A toy finds its ball by comparing infrared receivers. The two outer ones need a hood that limits what they see: about 42° from the lens axis toward the toy's middle, and 45° outward. One design has to serve left and right; the right board is turned by 180°. 200,000 a year.

Datum: lens axis on the board's front face, x outward, z forward, mm.

- Receiver: x −2.7 to 4.25, 5 wide, 2.8 high, with a lens of 2 radius centred at its top. Three leads, 2.54 apart, run out 1.2 high and enter the board at x 5.8.
- Board: 1 thick, with 1.5 holes at x −6, y ±2.3.
- Body: a window 9.3 wide at its sill, from which each side leans out by 3°. Its sill is 4.5 from the axis and may support the hood. Its outer face is at z 6.3.

No screws, please; there is no room for their heads.

The hood is a small box of ABS pigmented with carbon black, 9 by 9 mm and 6.1 mm long, with 1.1 mm walls. It nearly fills the window, with 0.2 mm free at each side by the sill and 0.7 mm at the top, and ends 0.2 mm behind the body's face, so little light gets past. Plain ABS this thin, or ABS that is just dyed, would let infrared through the walls themselves and spoil both limits; about 1% of carbon black by weight stops it.

The front opening sets the view. Its inner edge is 3.0 mm from the axis and 3.3 mm ahead of the lens centre, which gives 42°. On the outward side a slit moves the edge to 3.3 mm, for 45°, and makes the opening 6.6 mm high there instead of 5.2. The hood is symmetrical about y = 0, so turning it by 180° serves the other side.

A notch 3 mm high in the outward wall lets the receiver's foot and leads through. On the opposite side a 1.2 mm lug carries two 1.4 mm pegs. They pass through the board and are heat-staked to 2.5 mm heads, 0.7 mm high. ABS softens readily for this.

CAD program (build123d, mm):

```python
"""Side baffle, drawn with its pegs already staked. It is moulded as with staked = False: straight pegs, 3.2 long, that pass through the board's holes.
The material is ABS with about 1% of carbon black, which blocks infrared."""

import math
from build123d import *

DRAFT = 0.6
BAFFLE_W, BAFFLE_H, BAFFLE_WALL, APERTURE = 9, 9, 1.1, (6, 5.2)
SIDE_BAFFLE_L = 6.1
SENSOR_T = 1
RECEIVER_BODY = (6.95, 5, 2.8)
LEAD_PITCH = 2.54
SENSOR_PEGS = [(-6, y) for y in (-2.3, 2.3)]
PEG_D = 1.4
PEG_HEAD_D = 2.5
PEG_HEAD_H = 0.7
UP = (Align.CENTER, Align.CENTER, Align.MIN)
CUT = Mode.SUBTRACT


def level(z):
    return Plane.XY.offset(z)


def pin(d, z0, z1, mode=Mode.ADD):
    """A straight pin or hole between two heights."""
    with Locations((0, 0, min(z0, z1))):
        Cylinder(d / 2, abs(z1 - z0), align=UP, mode=mode)


def block(w, l, z0, z1, mode=Mode.ADD):
    """A straight block between two heights."""
    with Locations((0, 0, min(z0, z1))):
        Box(w, l, abs(z1 - z0), align=UP, mode=mode)


def drafted(outline, root, tip, mode=Mode.ADD, draft=DRAFT):
    """Draws a sketch from the height of its root to that of its tip, narrowing by the draft."""
    way = Vector(0, 0, math.copysign(1, tip - root))
    solids = [Solid.extrude(Pos(0, 0, root) * face, way * abs(tip - root)) for face in outline.sketch.faces()]
    add([s.draft([f for f in s.faces() if abs(f.normal_at().Z) < 0.5], Plane((0, 0, root), z_dir=way), draft) for s in solids], mode=mode)


def lead_way():
    """The notch in a baffle's wall for the foot of the receiver and its leads."""
    with BuildPart() as notch:
        with Locations((BAFFLE_W / 2, 0)):
            block(2 * BAFFLE_WALL + 1, 2 * LEAD_PITCH + 1, 0, RECEIVER_BODY[2] + 0.2)
    return notch.part


staked = True
length = SIDE_BAFFLE_L
slit = True
staked = staked

with BuildPart() as part:
    with BuildSketch(mode=Mode.PRIVATE) as outside:
        Rectangle(BAFFLE_W, BAFFLE_H)
    drafted(outside, 0, length)
    with Locations((-BAFFLE_W / 2 + 0.5, 0)):
        Box(3.4, 7, 1.2, align=(Align.MAX, Align.CENTER, Align.MIN))
    with BuildSketch(mode=Mode.PRIVATE) as inside:
        Rectangle(BAFFLE_W - 2 * BAFFLE_WALL, BAFFLE_H - 2 * BAFFLE_WALL)
    drafted(inside, 0, length - BAFFLE_WALL, CUT)
    add(lead_way(), mode=CUT)
    with BuildSketch(level(length)):
        Rectangle(*APERTURE)
        if slit:
            with Locations((BAFFLE_W / 2 - BAFFLE_WALL - 0.1, 0)):
                Rectangle(1.9, BAFFLE_H - 2 * BAFFLE_WALL - 0.2, align=(Align.MAX, Align.CENTER))
    extrude(amount=-BAFFLE_WALL, mode=CUT)
    with Locations(*SENSOR_PEGS):
        head_d = PEG_HEAD_D if staked else PEG_D
        pin(PEG_D, 0, -SENSOR_T)
        pin(head_d, -SENSOR_T, -SENSOR_T - PEG_HEAD_H * (PEG_HEAD_D / head_d) ** 2)

result = part.part
```
